- Frames the mode key of a pool cleaner and keeps it from springing out.
- Datum: the key's axis and the deck's flat seat, 68 across; z up.
- Window: a polycarbonate disc 61.8 across, from z 0 to 2. The ring is joined to it for good.
- Key: head 57 across, top at z 10; flange 59.4 across from z 5.3 to 6.8; moves down 1.5. The flange has a flat at x 29.1, 12 long. The key must not turn, or its marks leave their lamps.
- A spring holds the key up with 1.5 N.
- Water that gets under the key must run off toward the rear.
- Surroundings: pool water, sun, bare hands.
- 20,000 a year are needed.

The window is polycarbonate and the joint is permanent, so the ring is moulded in polycarbonate and welded to it.

Inside, the ring has three bores. A 62 mm bore drops over the window, and a narrow ledge at 2 mm rests on its rim for the weld. Above that, a 60 mm bore clears the key's flange. At 6.8 mm it closes to 57.6 mm, which holds the flange down and leaves 0.3 mm round the key's head. All steps open downward, so one core forms them.

Two small ribs at x 28.75 meet a flat on the key's flange and stop it turning. They need a deeper flat than the one at x 29.1. Ribs 0.25 mm from that one would reach only 0.2 mm inside the flange's circle, and the key has 0.3 mm of play sideways, so a twist would push it aside and past them. The key's designer is therefore asked to cut the flat 0.6 mm deeper, to x 28.5; without that, the ribs foul the flange. With it, they stand 0.25 mm from the flat and reach 0.8 mm inside the circle, and the key turns by about 5° at most.

Outside, the ring is 67 mm across, inside the 68 mm seat, and slopes up to 9.4 mm. The key stands 0.6 mm above that, easy to feel but hard to knock. A drain 4 mm wide at the rear lets the water out.

The model, in FreeCAD:

```python
"""Key ring."""

import math
import FreeCAD as App
import Part
from FreeCAD import Vector

DRAFT = 1
SHUT_DRAFT = 3
KEY_Z = 240
KEY_TOP = 250
KEY_D = 57
KEY_RING_D = 67


def tan(degrees):
    return math.tan(math.radians(degrees))


def oblong(x0, x1, y0, y1, z=0):
    return Part.makePolygon([Vector(x0, y0, z), Vector(x1, y0, z), Vector(x1, y1, z), Vector(x0, y1, z), Vector(x0, y0, z)])


def block(x0, x1, y0, y1, z0, z1, draft):
    """A block that has these sizes at z0 and narrows toward z1 by the draft."""
    g = abs(z1 - z0) * tan(draft)
    return Part.makeLoft([oblong(x0, x1, y0, y1, z0), oblong(x0 + g, x1 - g, y0 + g, y1 - g, z1)], True, True)


def turned(points):
    """Corners (r, z) or (r, z, radius) revolved about z."""
    corners = [Vector(p[0], 0, p[1]) for p in points]
    bends = []  # where each corner begins, its middle and where it ends
    for i, p in enumerate(points):
        corner = corners[i]
        if len(p) < 3:
            bends.append((corner, None, corner))
            continue
        u = (corners[i - 1] - corner).normalize()
        v = (corners[(i + 1) % len(corners)] - corner).normalize()
        half = u.getAngle(v) / 2
        length = p[2] / math.tan(half)
        middle = corner + (u + v).normalize() * (p[2] / math.sin(half) - p[2])
        bends.append((corner + u * length, middle, corner + v * length))
    edges = []
    for i, (start, middle, end) in enumerate(bends):
        edges.append(Part.LineSegment(bends[i - 1][2], start).toShape())
        if middle:
            edges.append(Part.Arc(start, middle, end).toShape())
    face = Part.Face(Part.Wire(edges))
    return face.revolve(Vector(0, 0, 0), Vector(0, 0, 1), 360)


r, high = KEY_D / 2, KEY_TOP - KEY_Z - 0.6
part = turned([(31, 0), (KEY_RING_D / 2, 0), (KEY_RING_D / 2 - 0.3, 3.5, 6), (r + 2.4, high, 1.4), (r + 0.3, high), (r + 0.3, 6.8), (r + 1.5, 6.8), (r + 1.6, 2), (31, 2)])
part = part.cut(block(-2, 2, r, r + 7, 0, 3, draft=SHUT_DRAFT))  # a drain at the rear
part = part.multiFuse([block(r + 0.25, r + 2, y - 1, y + 1, 7, 3, draft=DRAFT) for y in (-4, 4)])  # they meet the flat on the key's flange, at x = r, so that its marks stay over their lamps

result = part.removeSplitter()
Part.show(result)
```
